Nine loose beads, 3.7 mm across, rattle round a ring-shaped chamber in a baby toy. A tray forms its floor. The rest of the chamber is yours, and the child must see the beads.

Measure from the tray's front face, on the chamber's axis. The tray has two round grooves, 1.2 mm wide and 0.6 mm deep, at radii of 11.4 and 20.4 mm. Through the middle slides a push cap, 19.6 mm across, which stands 10 mm above the tray at rest. Outside, a screwed-down ring surrounds you. Its bore has a radius of 20.8 mm. Its underside is 2 mm above the tray there and slopes down to 0.8 mm at a radius of 28.7 mm.

The beads are a choking hazard. They must stay in when the toy is dropped from 850 mm, and also if the joint to the tray should fail. Indoors, in babies' hands and mouths. We build 100,000 a year.

Since the beads must be seen, the cover is clear ABS, injection-moulded as a ring-shaped trough with 1.5 mm walls. Inside it is 7 mm wide and 7.5 mm high, so 3.7 mm beads roll and jump freely. The bore's radius is 10.5 mm, clear of the push cap, and the top edges are well rounded for the mouth.

Two tongues, 1 mm wide and 0.6 mm high, drop into the tray's grooves and centre the cover. Each carries a ridge 0.5 mm wide and 0.4 mm high that melts in ultrasonic welding. The groove's spare 0.1 mm a side takes the melt.

The weld is not trusted alone. A flange 1.5 mm thick reaches out to a radius of 22.5 mm, 1.7 mm under the screwed ring. If the weld opens, the cover lifts about 0.2 mm, far less than a bead. The gate is on this flange, where the ring hides it.

The model, in build123d:

```python
"""Bead cover."""

import math
from build123d import *

CAP_WALL = 1.5
DRAFT = 1
RIDGE_W, RIDGE_H = 0.5, 0.4  # the energy director
TONGUE_W = 1
TONGUE_H = 0.6
FLANGE_T = 1.5
TRAY_Z = 21.5
CHAMBER_R, COVER_TOP, COVER_EDGE, COVER_BORE_R = 19, 30.5, 3.4, 10.5
COVER_FLANGE_R, COVER_WELDS = 22.5, (11.4, 20.4)  # the flange is caught under the light ring; radii of the two welds


def tan(degrees):
    return math.tan(math.radians(degrees))


def outline(steps, radius=0):
    """A closed outline: a point is reached by a line, a pair (via, to) by an arc. One radius for all corners, or one for each."""
    ends = [s[1] if isinstance(s[0], tuple) else s for s in steps]
    with BuildSketch() as sketch:
        with BuildLine():
            for start, step, end in zip(ends, steps[1:] + steps[:1], ends[1:] + ends[:1]):
                if isinstance(step[0], tuple):
                    ThreePointArc(start, *step)
                elif start != end:
                    Line(start, end)
        make_face()
        for corner, r in zip(ends, radius if isinstance(radius, list) else [radius] * len(ends)):
            if r:
                fillet(sketch.vertices().sort_by_distance(corner)[0], r)
    return sketch.face() if sketch.face().normal_at().Z > 0 else -sketch.face()


def turned(points, radius=0, plane=Plane.XZ):
    """A profile (radius, height), revolved about the upward axis of its plane."""
    with BuildPart() as part:
        revolve(plane * outline(points, radius), Axis(plane.origin, plane.y_dir))
    return part.part


def ridge(x, base=0):
    """The section of an energy director that hangs under a weld face, so far below the parting."""
    return [(x - RIDGE_W / 2, -base), (x, -base - RIDGE_H), (x + RIDGE_W / 2, -base)]


def tongue(x):
    """The section of a weld tongue with its energy director."""
    a, b = x - TONGUE_W / 2, x + TONGUE_W / 2
    lean = TONGUE_H * tan(3 * DRAFT)
    return [(a, 0), (a + lean, -TONGUE_H), *ridge(x, TONGUE_H), (b - lean, -TONGUE_H), (b, 0)]


def cover_form(inset):
    inner, outer, top = COVER_BORE_R + inset, CHAMBER_R + CAP_WALL - inset, COVER_TOP - TRAY_Z - inset
    return turned([(inner, 0), (outer, 0), (outer - top * tan(DRAFT), top), (inner + top * tan(DRAFT), top)], [0, 0, COVER_EDGE + 1 - inset, COVER_EDGE - inset])


with BuildPart() as cover:
    add(cover_form(0))
    add(turned([(CHAMBER_R, 0), (COVER_FLANGE_R, 0), (COVER_FLANGE_R, FLANGE_T), (CHAMBER_R, FLANGE_T)]))
    add(cover_form(CAP_WALL), mode=Mode.SUBTRACT)
    add([turned(tongue(r)) for r in COVER_WELDS])

result = cover.part
```
